Two identical frames, 502 mm apart, carry the tray runners of a lift-out rack in a round autoclave chamber of 358 mm bore, in steam at 134 °C. From the chamber's axis, the runners are channels 16 mm high with their backs 137 mm to each side, centred 65 mm below, 10 mm above and 85 mm above it; the lowest tray's underside is 101 mm below, and packs on the top tray stand from 50 to 100 mm above. Lugs of 6 mm rod in the bore, centred 123 mm to each side and 126 mm below, are there to stop the rack from rolling, the loaded trays weigh about 190 N together, and at two per machine the need is 600 a year.

The hoop is a U of 6 mm rod, open at the top. A bar across its leg ends, 94 mm above the axis, would block the packs on the top tray.

The legs stand 280 mm apart between centres, so the runners' backs lie flat against their inner sides. Both bends have a 20 mm radius and touch the bore, almost directly under the legs. The rack therefore rests on four points and needs no feet. The lugs sit about 0.5 mm under the bends and catch the rack if it starts to roll. The leg tips reach 171 mm from the axis, 8 mm short of the wall.

If one hoop took all the weight, 95 N a side, the round bore would also push inward with 114 N. The bottom bar then sees (114 x 20 - 95 x 8.5) / 21.2 mm³ = 70 MPa, which 304 bears easily. The rack is electropolished after welding.

The model, in CadQuery:

```python
"""Rack frame."""

from math import sqrt
import cadquery as cq

BORE_R = 179
ROD = 6
RACK_HALF = 140
RACK_R = 20
RACK_LOW = -RACK_R - sqrt((BORE_R - RACK_R - ROD / 2) ** 2 - (RACK_HALF - RACK_R) ** 2)

path = (
    cq.Workplane("XY")
    .moveTo(-RACK_HALF, 94)
    .lineTo(-RACK_HALF, RACK_LOW + RACK_R)
    .tangentArcPoint((-RACK_HALF + RACK_R, RACK_LOW), relative=False)
    .lineTo(RACK_HALF - RACK_R, RACK_LOW)
    .tangentArcPoint((RACK_HALF, RACK_LOW + RACK_R), relative=False)
    .lineTo(RACK_HALF, 94)
)

result = cq.Workplane("XZ", origin=(-RACK_HALF, 94, 0)).circle(ROD / 2).sweep(path)
```
